The body of a mulching rotor turns at 2,400 rpm with up to 57 N m, and carries 24 welded tooth holders and six depth rings. The holders are 30 mm wide, their feet are hollowed to a 95 mm radius and about 78 mm long, and the outermost stand 504 mm from the middle; each pulls outward with about 11 kN, tooth included. The shaft ends come in on discs that are dressed to fit its bore, in a jig that centres them on its outside. Fixed covers face both ends, 535 mm from the middle. The finished rotor is balanced with weights that correct up to 194 kg mm, and 100 are needed a year.

The holders' feet call for an outside diameter of 190 mm, and a tube gives it with the least work: one saw cut at each end. At 1,062 mm it stops 4 mm short of each cover and runs 12 mm past the outer holders, which leaves room for their end welds.

Torque hardly matters at this diameter. The wall is 8 mm because the holders are welded to it and pull on it. Round a foot's 216 mm edge, 11 kN is about 6 MPa of shear. Local bending of the wall is harder to work out, and I want an overspeed run to prove it.

Balance decides the grade. The bore displaces 198 kg of steel, so each 0.1 mm it lies off centre costs 20 kg mm. Cold-drawn tube keeps bore and outside close enough for the weights to correct. S355 takes the many welds well.

The model, in CadQuery:

```python
"""Drum."""

import cadquery as cq

DRUM_D = 190
DRUM_WALL = 8
DRUM_HALF = 531
DRUM_L = 2 * DRUM_HALF


result = (
    cq.Workplane("XY")
    .circle(DRUM_D / 2)
    .circle(DRUM_D / 2 - DRUM_WALL)
    .extrude(DRUM_L / 2, both=True)
)
```
